- Closes the driver's housing at the back of a servo motor and passes heat to the frame plate that lies flat against it.
- z is measured rearward from the motor's output face; the frame plate is at z 29. Sizes in mm.
- Housing: 48.96 outside, rim at z 25.8. Inside the rim a register, 46.92 across, rises to a seat at z 26.6.
- Two M2 threads in that seat, at x = 0, y = ±21.5. A 2.0 peg, 1 high, at x = −19, y = 11.1.
- Four 5.0 posts at x = ±10, y = ±10 reach z 29.
- Transistors under a heat pad: tops at z 26.8; the pad needs a gap of 1.2.
- Address switch, 6.4 × 5.4 (5.8 over its leads, which end at z 26.8), centred at x = 8.4, top at z 28.2; it is set from behind.
- Sockets face −x through a 16.5 wide opening; fingers must reach the plugs.
- Dry indoor use; 1,500 a year.

Heat has to cross this part, so it is aluminium, turned from bar for the round register and then milled and anodised.

The pad's gap puts the ceiling at z 28, which leaves a 1.0 roof under the frame plate. The cover rests on the housing's seat at z 26.6. Its rim stops 0.05 short of the housing's, so only one pair of faces decides the height. The 47.0 register has 0.08 of play.

The frame plate lies flat, so the M2 screws are countersunk. Solid bosses, 2.4 thick, back them up, because the thin roof could not hold a countersink 1.2 deep.

Holes of 5.2 let the posts through. A 7 × 6 window takes the switch, whose top stands just above the ceiling. The roof is notched beyond x = −18.4 across the socket opening, which gives fingers room while the motor is off the frame. A 2.4 blind hole fits the peg, so the cover goes on only one way.

CAD program (CadQuery, mm):

```python
"""Rear cover."""

import math
import cadquery as cq

HOUSING_D = 48.96  # 49 0/-0.05 once coated
OVERALL_L = 29
LEAD_IN = 0.3
EDGE_BREAK = 0.2
RIM_CHAMFER = 0.5
SEAM_Z, COVER_SEAT_Z = 25.8, 26.6
REGISTER_D = 47
PEG_AT = (-19, 11.1)
ROOM_D, ROOM_FLAT, ROOM_CORNER = 45.4, 16.9, 1.6
PORT_W, PORT_X, PORT_CORNER = 16.5, 18.4, 2
MOUNT_SQUARE = 20
POST_D, POST_PLAY = 5, 0.2
COVER_SCREW_PCD = 43
COVER_BOSS_D = 4.6
COVER_T, SEAM_GAP = 1, 0.05
CEILING_Z = OVERALL_L - COVER_T
WINDOW_L, WINDOW_W, WINDOW_CORNER = 7, 6, 0.8
COVER_HOLE_D, COUNTERSINK_D = 2.2, 4.6  # ISO 10642 M2
PEG_HOLE_D, PEG_HOLE_DEPTH = 2.4, 1.3
SWITCH_X = 8.4


def square(side):
    return [(sx * side / 2, sy * side / 2) for sx, sy in ((1, 1), (-1, 1), (-1, -1), (1, -1))]


POSTS = square(MOUNT_SQUARE)
COVER_SCREWS = [(0, COVER_SCREW_PCD / 2), (0, -COVER_SCREW_PCD / 2)]


def chamfered(corners):
    """A turned contour of (diameter, z); a third number chamfers that corner."""
    points = []
    for k, (d, z, *size) in enumerate(corners):
        if not size:
            points.append((d, z))
            continue
        for other in (corners[k - 1], corners[(k + 1) % len(corners)]):
            share = size[0] / math.hypot((other[0] - d) / 2, other[1] - z)
            points.append((d + (other[0] - d) * share, z + (other[1] - z) * share))
    return points


def driver_room():
    """The driver's room, open toward the sockets."""
    radius, boss, screw = ROOM_D / 2, COVER_BOSS_D / 2, COVER_SCREW_PCD / 2
    # where the screw bosses and the flat meet the round wall
    boss_y = (radius**2 + screw**2 - boss**2) / (2 * screw)
    boss_x = math.sqrt(radius**2 - boss_y**2)
    flat_y = math.sqrt(radius**2 - ROOM_FLAT**2)
    wall_x, wall_y = -radius / 2, radius * math.sin(math.radians(60))
    port_end = -ROOM_FLAT - PORT_W
    return (
        cq.Workplane("XY", origin=(0, 0, SEAM_Z))
        .moveTo(boss_x, -boss_y)
        .threePointArc((radius, 0), (boss_x, boss_y))
        .threePointArc((0, screw - boss), (-boss_x, boss_y))
        .threePointArc((wall_x, wall_y), (-ROOM_FLAT, flat_y))
        .lineTo(-ROOM_FLAT, PORT_W / 2)
        .lineTo(port_end, PORT_W / 2)
        .lineTo(port_end, -PORT_W / 2)
        .lineTo(-ROOM_FLAT, -PORT_W / 2)
        .lineTo(-ROOM_FLAT, -flat_y)
        .threePointArc((wall_x, -wall_y), (-boss_x, -boss_y))
        .threePointArc((0, boss - screw), (boss_x, -boss_y))
        .close()
        .extrude(CEILING_Z - SEAM_Z)
        .edges("|Z")
        .filter(lambda e: abs(math.hypot(e.Center().x, e.Center().y) - radius) < 0.01)
        .fillet(ROOM_CORNER)
        .edges("|Z")
        .filter(lambda e: math.dist((e.Center().x, abs(e.Center().y)), (-ROOM_FLAT, PORT_W / 2)) < 0.01)
        .fillet(RIM_CHAMFER)
    )


def switch_window(margin=0):
    return (
        cq.Sketch()
        .push([(SWITCH_X, 0)])
        .rect(WINDOW_L + 2 * margin, WINDOW_W + 2 * margin)
        .reset()
        .vertices()
        .fillet(WINDOW_CORNER + margin)
    )


def plug_notch(margin=0):
    return (
        cq.Sketch()
        .push([(-PORT_X - 10 / 2, 0)])
        .rect(10 + 2 * margin, PORT_W + 2 * margin)
        .reset()
        .vertices()
        .fillet(PORT_CORNER + margin)
    )


rim = SEAM_Z + SEAM_GAP
contour = chamfered([
    (0, COVER_SEAT_Z), (REGISTER_D, COVER_SEAT_Z), (REGISTER_D, rim, EDGE_BREAK), (HOUSING_D, rim, EDGE_BREAK),
    (HOUSING_D, OVERALL_L, RIM_CHAMFER), (0, OVERALL_L)])
cover = (
    cq.Workplane("XZ")
    .polyline([(d / 2, z) for d, z in contour])
    .close()
    .revolve(360, (0, 0, 0), (0, 1, 0))
    .cut(driver_room())
)

openings = (
    cq.Workplane("XY", origin=(0, 0, CEILING_Z))
    .placeSketch(switch_window(), plug_notch())
    .extrude(COVER_T)
)
cover = cover.cut(openings)
for opening in (switch_window(LEAD_IN), plug_notch(LEAD_IN)):
    lead_in = (
        cq.Workplane("XY", origin=(0, 0, OVERALL_L))
        .placeSketch(opening)
        .extrude(-1.5 * LEAD_IN, taper=45)
    )
    cover = cover.cut(lead_in)

cover = (
    cover.faces(">Z")
    .workplane(origin=(0, 0, OVERALL_L))
    .pushPoints(POSTS)
    .hole(POST_D + POST_PLAY, COVER_T)
    .pushPoints(COVER_SCREWS)
    .cskHole(COVER_HOLE_D, COUNTERSINK_D, 90)
)

peg_hole = (
    cq.Workplane("XY", origin=(0, 0, COVER_SEAT_Z))
    .moveTo(*PEG_AT)
    .circle(PEG_HOLE_D / 2)
    .extrude(PEG_HOLE_DEPTH)
)

result = cover.cut(peg_hole)
```
